A cable chain has to follow a press yoke up and down, 650 mm at 500 mm/s. I need the bracket that carries its moving end; two a year.

Datum: the yoke's top front edge, y forward, z up, x = 0 in the middle. The yoke has M5 threads at x = ±15, y = -9. The chain's end link is 50 mm wide and long. It sits against a face at y = 95, with M5 holes at x = ±14, z = 158, and its 4 mm floor lies on that face.

With the yoke fully up, a fixed frame plate stands behind the chain. Its front is at y = 80 and its lower edge at z = 128. A guide block is 20 mm above the yoke. A 5 mm sensor lead comes down out of the chain and must get back behind the bracket. Chain and lead weigh about half a kilogram.

The bracket has to step forward, then rise between the chain and the frame plate, where only 15 mm is free. That calls for thin sheet: an angle of 6 mm S355, 50 mm wide like the chain. Its upright then passes the frame plate with 9 mm to spare.

The foot is 113 mm long and lies on the yoke's front 18 mm, held by two M5 screws. The heads end 11 mm above the yoke, still clear of the guide block. The upright is 183 mm high and ends level with the link. Two M5 threads through the sheet hold the link, so no nuts stick out toward the frame.

A window of 18 x 98 mm below the link lets the lead through to the back. The blank is laser cut, bent once to a 10 mm inside radius, tapped and blackened.

The model, in build123d:

```python
"""Chain arm. Its origin is the middle of its outer size, 38.5 in front of the yoke's top front edge and 91.5 above it; here +y points back, away from the chain."""

from build123d import *

CLEARANCE = {3: 3.4, 4: 4.5, 5: 5.5, 6: 6.6, 8: 9, 10: 11, 12: 13.5}  # ISO 273, medium
COUNTERBORE = {4: 8, 5: 10, 6: 11, 8: 15, 10: 18, 12: 20}  # DIN 974-1
FACING = {"+x": Rot(0, 90, 0), "-x": Rot(0, -90, 0), "+y": Rot(-90, 0, 0), "-y": Rot(90, 0, 0), "+z": Rot(0, 0, 0), "-z": Rot(180, 0, 0)}
BELOW = (Align.CENTER, Align.CENTER, Align.MAX)
SIDES = (-1, 1)


def about(middle, size):
    return middle - size / 2, middle + size / 2


def run(start, size):
    return start, start + size


def spots(way, level, points):
    """Places on the face at level that looks along way; a point is (y, z), (x, z) or (x, y)."""
    k = "xyz".index(way[1])
    return [Pos(*point[:k], level, *point[k:]) * FACING[way] for point in points]


def grid(way, level, us, vs):
    return spots(way, level, [(u, v) for u in us for v in vs])


class Zone:
    """The room that a piece takes in the station. The piece's own origin is the middle of it."""

    def __init__(self, xs, ys, zs):
        self.xs, self.ys, self.zs = sorted(xs), sorted(ys), sorted(zs)
        (self.x0, self.x1), (self.y0, self.y1), (self.z0, self.z1) = self.xs, self.ys, self.zs
        self.x, self.y, self.z = sum(xs) / 2, sum(ys) / 2, sum(zs) / 2
        self.size = self.dx, self.dy, self.dz = self.x1 - self.x0, self.y1 - self.y0, self.z1 - self.z0
        self.place = Pos(self.x, self.y, self.z)

    def at(self, x=None, y=None, z=None):
        """The place of a copy whose middle lies elsewhere."""
        return Pos(self.x if x is None else x, self.y if y is None else y, self.z if z is None else z)

    def both(self):
        """The places of the copies left and right of the station's middle."""
        return [self.at(x=side * abs(self.x)) for side in SIDES]

    def plane(self, axis):
        """The piece's mid plane across an axis, dimensioned from the station's datum."""
        plane, origin = {"x": (Plane.YZ, (0, -self.y, -self.z)), "y": (Plane.XZ, (-self.x, 0, -self.z)), "z": (Plane.XY, (-self.x, -self.y, 0))}[axis]
        return Plane(origin, x_dir=plane.x_dir, z_dir=plane.z_dir)


class Screws:
    """A set of cap screws. Their seats lie on the tapped face and look toward the heads; sunk is the counterbore's depth."""

    def __init__(self, d, length, seats, through, sunk=0):
        self.d, self.length, self.seats, self.through, self.sunk = d, length, seats, through, sunk
        self.grip = through - sunk
        self.bite = length - self.grip

    def moved(self, *moves):
        return Screws(self.d, self.length, [move * seat for move in moves for seat in self.seats], self.through, self.sunk)


WORK_Y = -420  # the vertical working line stands at x = 0
PAD_T = 15
SKIM = 0.5  # ground off each welded seat, so that columns stand square and rails lie flat
SEAT_T = PAD_T - SKIM
HEAD_BEAM = Zone((210, 470), (-617, 317), (2270, 2450))
LEDGE = Zone(run(HEAD_BEAM.x0, -40), (-610, 0), run(HEAD_BEAM.z0 + 32, -SEAT_T))
DECK = Zone(about(0, 400), LEDGE.ys, run(LEDGE.z1, 20))
GUIDE_BLOCK = Zone(about(0, 70), about(WORK_Y, 240), run(DECK.z0, -140))
RING_H = 20
YOKE = Zone(GUIDE_BLOCK.xs, about(WORK_Y, 250), run(GUIDE_BLOCK.z0 - RING_H, -30))
CHAIN_FLOOR, CHAIN_END, CHAIN_SHEET, CHAIN_ARM_SLOT, CHAIN_ARM_R = 4, 50, 6, 18, 10
SMALL_CHAIN_W = 50
CHAIN_ARM = Zone(about(0, SMALL_CHAIN_W), (-640, YOKE.y0 + 18), (YOKE.z1, 2325))
CHAIN_ARM_WINDOW = (CHAIN_ARM.z0 + 30, CHAIN_ARM.z1 - CHAIN_END - 5)
CHAIN_ARM_SCREWS = Screws(5, 12, grid("+z", YOKE.z1, about(0, 30), [YOKE.y0 + 9]), CHAIN_SHEET)
ARM_LINK_SCREWS = Screws(5, 10, grid("-y", CHAIN_ARM.y0, about(0, 28), [CHAIN_ARM.z1 - CHAIN_END / 2]), CHAIN_FLOOR)


def outline(plane, corners, *windows):
    """A sketch of an outline less its windows. A corner is (u, v), or (u, v, radius)."""
    with BuildSketch(plane) as sketch:
        for points in (corners, *windows):
            Polygon(*[point[:2] for point in points], align=None, mode=Mode.ADD if points is corners else Mode.SUBTRACT)
            for u, v, radius in (point for point in points if len(point) == 3):
                fillet(sketch.vertices().sort_by_distance((u, v, 0))[0], radius)
    return sketch.sketch


def oblong(us, vs, *radius):
    return [(us[0], vs[0], *radius), (us[1], vs[0], *radius), (us[1], vs[1], *radius), (us[0], vs[1], *radius)]


def plate(zone, axis, corners, *windows):
    """Extrudes an outline through the zone's thickness along axis."""
    extrude(outline(zone.plane(axis), corners, *windows), zone.size["xyz".index(axis)] / 2, both=True)


def rod(d, z0, z1, mode=Mode.ADD):
    with Locations((0, 0, (z0 + z1) / 2)):
        Cylinder(d / 2, abs(z1 - z0), mode=mode)


def on(place, seats):
    """Seats of the station, as the piece that stands at place sees them."""
    return Locations(*[place.inverse() * seat for seat in seats])


def bore(place, seats, d, depth=None, lead_in=0):
    """Plain holes into the faces at seats, right through if no depth is given."""
    with on(place, seats):
        if depth:
            Cylinder(d / 2, depth, align=BELOW, mode=Mode.SUBTRACT)
        else:
            Hole(d / 2)
        if lead_in:
            Cone(d / 2, d / 2 + lead_in, lead_in, align=BELOW, mode=Mode.SUBTRACT)


def tapped_through(place, *sets, depth=None):
    for screws in sets:
        bore(place, screws.seats, screws.d, depth)


def clearance(place, *sets):
    for screws in sets:
        with on(place, screws.seats):
            rod(CLEARANCE[screws.d], 0, screws.through, Mode.SUBTRACT)
            if screws.sunk:
                rod(COUNTERBORE[screws.d], screws.grip, screws.through, Mode.SUBTRACT)


def angle_section(corner, legs, t, r=None):
    """Sheet bent square about the inner radius r, or one thickness, from its outer corner along +u and +v."""
    (u, v), r = corner, r or t
    return [(u, v, r + t), (u + legs[0], v), (u + legs[0], v + t), (u + t, v + t, r), (u + t, v + legs[1]), (u, v + legs[1])]


arm = CHAIN_ARM
with BuildPart() as piece:
    plate(arm, "x", angle_section((arm.y0, arm.z0), (arm.dy, arm.dz), CHAIN_SHEET, CHAIN_ARM_R))
    extrude(outline(arm.plane("y"), oblong(about(0, CHAIN_ARM_SLOT), CHAIN_ARM_WINDOW, 5)), arm.dy, both=True, mode=Mode.SUBTRACT)
    clearance(arm.place, CHAIN_ARM_SCREWS)
    tapped_through(arm.place, ARM_LINK_SCREWS)

result = piece.part
```
